When a puller's ram is too short to reach the shaft, the fitter plugs this bar into it. Design the bar's body.

- It carries the full 198 kN to the shaft's end.
- The ram's stroke is 111 mm. The bar must take over where the bare ram stops, with no gap.
- Ram's end: 45 mm across, with a socket of 28 mm, 34 mm deep, chamfered to 30 mm at the mouth. A catch groove lies 26.5 to 29.4 mm deep.
- An open ring of 1.7 mm wire, 29 mm across when free, is to snap into that groove. It must close flush on the way in.
- A sprung centring point stands out 5 mm and retreats flush. Its nose is 5.8 mm, its head 13.6 mm across and 10 mm long. The spring is 13 mm outside and 104 mm long when fitted, backed by an M16 x 16 screw.
- It follows shafts of 50 mm through their parts.
- 1,000 a year, used outdoors.

At 40 mm across, the bar passes a 50 mm bore with 5 mm to spare all round. Its body stands out 110 mm, 1 mm less than the stroke, so the two ranges overlap.

The load goes through the shoulder, not the spigot. Between the socket's 30 mm chamfer and the 40 mm rim there are 550 mm², which bear 198 kN at 360 MPa. The spigot is 27.8 mm across and 32 mm long, so its tip stays 2 mm off the socket's floor.

The ring's groove starts 4 mm from the tip, is 2 mm wide and has a 24.5 mm root. With the wire pressed in, the ring measures 27.9 mm and slips into the socket.

A 14 mm bore from the spigot's end holds point and spring, and the M16 screw closes it. The last 12 mm are drilled 6 mm only, which guides the nose and stops the head.

I turn and drill it from 42CrMo4 bar, induction harden it against the shaft's end, and blacken it.

The model, in CadQuery:

```python
"""Extension bar. Its shoulder, which meets the ram's end, lies at z = 169 (MOUTH); z runs on towards the shaft."""

import cadquery as cq

MOUTH = 169
BAR_D = 40
BAR_L = 110
POINT_D = 6
SOCKET_D, SPIGOT_L, GRIP_ROOT, GRIP_GROOVE = 28, 32, 24.5, 2
CHAMBER_D = 14
POINT_GUIDE = 12
PLUG_SCREW = 16
TIP, SPIGOT = MOUTH + BAR_L, MOUTH - SPIGOT_L
POINT_SEAT, GRIP_AT = TIP - POINT_GUIDE, SPIGOT + 4
SPIGOT_OUTSIDE = [(SOCKET_D / 2 - 1, SPIGOT), (SOCKET_D / 2 - 0.1, SPIGOT + 2), (SOCKET_D / 2 - 0.1, MOUTH), (BAR_D / 2, MOUTH)]
BAR_OUTSIDE = [*SPIGOT_OUTSIDE, (BAR_D / 2, TIP - 0.5), (BAR_D / 2 - 0.5, TIP)]

grip = (
    cq.Workplane("XY", origin=(0, 0, GRIP_AT))
    .circle(SOCKET_D / 2)
    .circle(GRIP_ROOT / 2)
    .extrude(GRIP_GROOVE)
)

bar = (
    cq.Workplane("XZ")
    .polyline([(0, SPIGOT), *BAR_OUTSIDE, (0, TIP)])
    .close()
    .revolve(360, (0, 0), (0, 1))
    .cut(grip)
    .faces("<Z").workplane().hole(POINT_D)
    .faces("<Z").workplane().hole(CHAMBER_D, POINT_SEAT - SPIGOT)
    .faces("<Z").workplane().hole(PLUG_SCREW, PLUG_SCREW + 2)
)

result = bar
```
